- Rear end of a cart's upper cover, which presents its lamps and controls.
- Datum: cart's middle, on the floor. Rear face at 625 mm, sides at 400 mm; corners cut by 156 mm across and 90 mm along, turns rounded 40 mm.
- Joins the 2 mm front length of the cover 500 mm behind the middle.
- Above: a welded rim from 282 mm. Below: open space up to 213 mm, where a scanner looks out.
- All units are centred 247 mm up.
- Aerial in the middle: body 77.6 x 45.6 mm, bezel 84 x 52 mm, clips for a 2 mm panel.
- Button trays 130 mm either side, mouths 128 x 40 mm, welded on from behind.
- A lamp on each cut corner: lens 120 x 30 mm outside, spigot 111.2 x 21.2 mm.
- Hand pressure on the buttons only. 200 a year.

The clips and the neighbouring length both call for a 2 mm wall, so I use DC01 sheet. It is laser-cut flat with every opening in it, and its four turns are then rolled to 40 mm.

The wall is 69 mm high, from 213 to 282 mm. The tallest opening is the aerial's 46 mm, which leaves at least 11 mm of sheet above and below. Between it and each 128 x 40 mm tray opening stand 27 mm. The rim welded along the top stiffens what the openings weaken.

Each cut corner keeps about 146 mm of flat between its bends, so a 120 mm lens lies flat on it. The lamp's window is 112 x 22 mm, covered by the lens all round.

A separate rear length keeps this blank short. It is butt-welded to the front length and ground flush.

The model, in build123d:

```python
"""Band rear."""

import math
from build123d import *

WIDTH, LENGTH = 800, 1250
CORNER_CUT, CORNER_ANGLE, CORNER_R = 90, 30, 40  # each corner is cut back along the side, at this angle to the end
COVER_T = 2
BAND_Z = 213
DECK_Z = 287
RIM_T = 5
WAIST_Y = 500  # the scanner slots are open beyond this
PANEL_Z = 247  # middle of lamps, recesses and aerial
RECESS_X = 130
RECESS = (128, 40)
DISPLAY_CUT = (78, 46)  # the aerial's opening
LAMP_CUT = (112, 22)
RIM_Z = DECK_Z - RIM_T
SIDES = (1, -1)
UP = (0, 0, 1)


def at(x, y, z, way=UP, across=None):
    """A place whose z points along way and whose x points along across."""
    return Location(Plane((x, y, z), across or ((0, 1, 0) if abs(way[0]) > 0.99 else (1, 0, 0)), way))


def body_outline(inset=0):
    """The cart's plan."""
    side, end = WIDTH / 2, LENGTH / 2
    cut_x = CORNER_CUT / math.tan(math.radians(CORNER_ANGLE))
    with BuildSketch() as plan:
        Polygon(*octagon(side, end, cut_x, CORNER_CUT, inset), align=None)
        fillet(plan.vertices(), CORNER_R - inset)
    return plan.sketch


def octagon(x, y, cut_x, cut_y, inset=0):
    """Corners of a rectangle 2x by 2y with its corners cut, moved in by inset, anticlockwise."""
    slant = math.atan2(cut_y, cut_x)
    low, high = (x - inset, y - cut_y - inset * math.tan(math.pi / 4 - slant / 2)), (x - cut_x - inset * math.tan(slant / 2), y - inset)
    half = [low, high, (-high[0], high[1]), (-low[0], low[1])]
    return half + [(-a, -b) for a, b in half]


def cover_wall(bottom, top, front):
    """The long front or the short rear length of a cover's wall; the two are butt-welded and ground flush."""
    with BuildPart() as part:
        with BuildSketch(Plane.XY.offset(bottom)):
            add(body_outline())
            add(body_outline(COVER_T), mode=Mode.SUBTRACT)
            split(bisect_by=Plane.XZ.offset(-WAIST_Y), keep=Keep.TOP if front else Keep.BOTTOM)
        extrude(amount=top - bottom, dir=UP)
    return part.part


def lamp_place(side, end):
    """The middle of a cut corner's flat, z outward."""
    turn = math.radians(CORNER_ANGLE)
    along = (CORNER_CUT / math.sin(turn) + CORNER_R * (math.tan(math.pi / 4 - turn / 2) - math.tan(turn / 2))) / 2
    return at(side * (WIDTH / 2 - along * math.cos(turn)), end * (LENGTH / 2 - CORNER_CUT + along * math.sin(turn)), PANEL_Z,
              (side * math.sin(turn), end * math.cos(turn), 0), (-end * math.cos(turn), side * math.sin(turn), 0))


def panel_place(end, x=0, depth=0):
    """On the band's end face, z outward, x to the right of someone who faces it."""
    return at(-end * x, end * (LENGTH / 2 - depth), PANEL_Z, (0, end, 0), (-end, 0, 0))


end = 1

with BuildPart() as part:
    add(cover_wall(BAND_Z, RIM_Z, end < 0))
    with BuildSketch(Plane(panel_place(end))):
        Rectangle(*DISPLAY_CUT)
        with Locations((-RECESS_X, 0), (RECESS_X, 0)):
            Rectangle(*RECESS)
    with BuildSketch(*[Plane(lamp_place(side, end)) for side in SIDES]):
        RectangleRounded(*LAMP_CUT, 3)
    extrude(amount=-COVER_T - 1, mode=Mode.SUBTRACT)

result = part.part
```
